Stray X-rays leave the target of a treatment head in all directions. Design the shield block for the right-hand side. We can't work lead.

Measure from the beam axis, X to the right, Y toward the stand, on a steel table with M16 threads at (240, −120), (240, 150) and (140, ±170). The last two take long screws that also hold a block lying on top, whose underside is 150 mm above the table.

Keep clear of:
- magnet yokes with screw heads, to X 98, Y −165 to 125
- the way for beam tube and hoses, to X 42, behind the yokes
- a motor 60 square and 128 high at (125, 0), with its plug toward +X
- the left-hand shield, whose edge in front of the yokes is at X 59
- a side plate at X 300, a front shield at Y −250, and hoses and pipework from Y 225

It is lifted off for service and rides a turning gantry. 400 a year.

Without lead, thickness of steel has to do the work, so the block fills most of the room it is given. It is mild steel S235, 150 mm high, flame-cut in one piece, drilled, tapped and painted. It reaches from X 102, 4 mm clear of the yoke screws, to 290. That puts 188 mm of steel beside the target.

The motor needs a notch, 72 mm wide and out to X 195 for its plug. There only 95 mm remain, a weak spot. The strips in front of the yokes and behind them are thinner still, 73 and 86 mm. The front shield backs the first, but only hoses and pipework lie beyond the second, and this is the block's weakest spot.

In front it closes to X 61, leaving a 2 mm joint with the other shield. A flame cut this deep can stray by 2 mm, so the joint's face is milled. The joint lies 60 mm off the axis, so no straight ray from the target runs along it. Behind the yokes the block starts at X 42 and leaves the tube's way open.

Four 17.5 mm holes take the M16 screws. The block weighs about 100 kg and lifts straight up, once the block on top and the motor's lead are off. The gaps round it are too narrow for a sling, and the plain screw holes give a hook no hold. So it has two M12 threads for eye bolts, 30 mm deep in its top at (188, −110) and (188, 90), with its centre of mass midway between them. The eye bolts come out again before the gantry turns.

CAD program (FreeCAD, mm):

```python
"""Motor side shield."""

import FreeCAD as App
import Part
from FreeCAD import Vector

INNER_SHIELD_T = 150
INNER_SHIELD_BOLT_Y = (-120, 150)
INNER_SHIELDS, SHIELD_PLAN, SHIELD_SPLIT_X = {"Inner shield": -200, "Motor side shield": 240}, (-290, 290, -242, 215), 60  # X of their bolts; the joint doesn't point at the target
SHIELD_GAP, DRIFT_WAY, MOTOR_NOTCH = 4, 84, (195, 72)  # round the yokes; the width left for drift tube, hoses and leads; for the carousel's motor
COLLAR_BOLTS = (280, 340)
LIFT_THREAD, LIFT_THREAD_AT = (12, 30), ((188, -110), (188, 90))  # for eye bolts; the centre of mass lies midway between them
YOKE_X = 50
YOKE_T = 40
YOKE_Y = (-165, 45, 125)
SIDES = (-1, 1)


def corners(width, height, centre=(0, 0)):
    return [(centre[0] + i * width / 2, centre[1] + j * height / 2) for i in SIDES for j in SIDES]


def holes(diameter, points=((0, 0),)):
    return [Part.makeCylinder(diameter / 2, INNER_SHIELD_T, Vector(x, y, 0)) for x, y in points]


def panel(u0, u1, v0, v1, radius=0):
    block = Part.makeBox(u1 - u0, v1 - v0, INNER_SHIELD_T, Vector(u0, v0, 0))
    if radius:
        block = block.makeFillet(radius, [e for e in block.Edges if e.BoundBox.ZLength > INNER_SHIELD_T / 2])
    return block


CLEAR = {3: 3.4, 4: 4.5, 5: 5.5, 6: 6.6, 8: 9, 10: 11, 12: 13.5, 16: 17.5, 20: 22}
FAR = 3000


def shield_bolts(name):
    return [(INNER_SHIELDS[name], y) for y in INNER_SHIELD_BOLT_Y]


def yoke_room(back):
    half = YOKE_X + YOKE_T + 8 + SHIELD_GAP  # past the heads of the pole screws
    return panel(-half, half, YOKE_Y[0] - SHIELD_GAP, back + SHIELD_GAP, SHIELD_GAP + 2)


name = "Motor side shield"

shields = panel(*SHIELD_PLAN, 20)
for window in (
    yoke_room(YOKE_Y[2]),
    panel(-DRIFT_WAY / 2, DRIFT_WAY / 2, 0, FAR),
    panel(SHIELD_SPLIT_X - 1, SHIELD_SPLIT_X + 1, -FAR, 0),
    panel(0, MOTOR_NOTCH[0], -MOTOR_NOTCH[1] / 2, MOTOR_NOTCH[1] / 2, 20),
    *holes(CLEAR[16], shield_bolts(name) + corners(*COLLAR_BOLTS)),
):
    shields = shields.cut(window)

part = sorted(shields.Solids, key=lambda s: s.CenterOfMass.x)[INNER_SHIELDS[name] > 0]
for x, y in LIFT_THREAD_AT:
    part = part.cut(Part.makeCylinder(LIFT_THREAD[0] / 2, LIFT_THREAD[1], Vector(x, y, INNER_SHIELD_T - LIFT_THREAD[1])))

result = part.removeSplitter()
Part.show(result)
```
